After each squeeze of a cookie press, this spring swings the trigger out again and holds it against its stop. Positions are from the pivot pin's centre: x down the grip, y backward.

- It sits round a 5.8 mm pin, between walls about 17 mm apart.
- In the trigger it bears on a rib at x = 30.5, in a notch 11.4 mm wide whose floor is 4.6 mm in front of the pin's centre.
- In the fixed grip it bears on a rib with a notch of the same width, at x = 30.1, y = 29.5.
- The trigger swings 21.5° toward the grip.
- At rest it must push the fingers outward with at least 1 N, 57 mm from the pivot, without adding much to the squeeze.
- Wet kitchen, no rust.
- 200,000 a year.

The pin is already there to carry a coil, so a torsion spring needs no extra seat. I wind it from 1.2 mm stainless spring wire, 301, at 8 mm mean diameter. That leaves 6.8 mm inside, 1 mm more than the pin, and puts the first leg straight into the trigger's notch.

Just over seven turns make it about 11 mm wide, well within the walls. The legs leave at its two ends, 10.8 mm apart over the wire, and so just fit the 11.4 mm notches. They bend too, over 30 and 42 mm, which counts as (30 + 42) / (3π × 8) = 0.95 turn more. Its rate is 190,000 × 1.2⁴ / (64 × 8 × 8.35) = 92 N·mm per radian. Fitted with 50° of preload it gives about 80 N·mm, or 1.4 N at the fingers. Fully squeezed, at 71.5°, that rises only to 115 N·mm, or 2 N. The wire then bends at about 680 MPa, or 760 MPa at the inside of the coil, which hard-drawn spring wire takes.

The program draws the spring as fitted, with its legs 38° apart. It must be wound with them 88° apart, or it has no preload.

The legs are 36 and 44 mm long, so that each reaches past its rib and cannot slip off as the trigger swings.

CAD program (FreeCAD, mm):

```python
"""Return spring, as fitted with the trigger at rest. Free, its legs stand 50° further apart, at 88°."""

import FreeCAD as App
import Part
from FreeCAD import Vector
from math import asin, atan2, cos, degrees, radians, sin

GRIP_RIBS, WEB = (48, 80), 1.6
SWING = 21.5
TRIGGER_HEEL = (113.5, 10)
NOSE = [(20, 33), (6.5, 33), (6.5, 21), (13.5, 2), (26, 2), (28, 0)]
PIVOT = Vector(19.5, 8.5, 0)
NOTCH_H = 1.5
RETURN_WIRE = 1.2
RETURN_R = 4


def stop_height(x):
    """Where the back edge of the squeezed trigger lies."""
    swing = App.Placement(Vector(0, 0, 0), App.Rotation(Vector(0, 0, 1), SWING), PIVOT)
    a, b = (swing.multVec(Vector(*p, 0)) for p in (NOSE[0], TRIGGER_HEEL))
    return a.y + (x - a.x) * (b.y - a.y) / (b.x - a.x)


def heading(centre, point, aside):
    """Direction of a spring's leg that runs this much further left of the coil's centre than of the point."""
    way = Vector(*point, 0) - centre
    return degrees(atan2(way.y, way.x) - asin(aside / way.Length))


RETURN_SPRING = (RETURN_WIRE, RETURN_R, 1.3, 7, (0, 36),
                 (heading(PIVOT, (GRIP_RIBS[0] + WEB, stop_height(GRIP_RIBS[0]) + NOTCH_H), RETURN_R + RETURN_WIRE / 2), 44))


def leg(end, angle, length):
    """Straight leg that runs out from an end face of the coil."""
    return end.extrude(Vector(length * cos(radians(angle)), length * sin(radians(angle)), 0))


wire, radius, pitch, turns, first, last = RETURN_SPRING

# Centre line of the coil: clockwise round the pin, from the first leg to the last
height = pitch * (turns + (first[0] - last[0] + 180) % 360 / 360)
path = Part.makeHelix(pitch, height, radius, -1, True)
path.Placement = App.Placement(Vector(0, 0, -height / 2), App.Rotation(Vector(0, 0, 1), first[0] - 90))

profile = Part.Wire(Part.makeCircle(wire / 2, Vector(0, -radius, -height / 2), Vector(-1, 0, 0)))
coil = path.makePipeShell([profile], True, True)

ends = sorted(coil.Faces, key=lambda face: face.CenterOfMass.z)
spring = coil.fuse(leg(ends[0], *first)).fuse(leg(ends[-1], *last))

result = spring
Part.show(result)
```
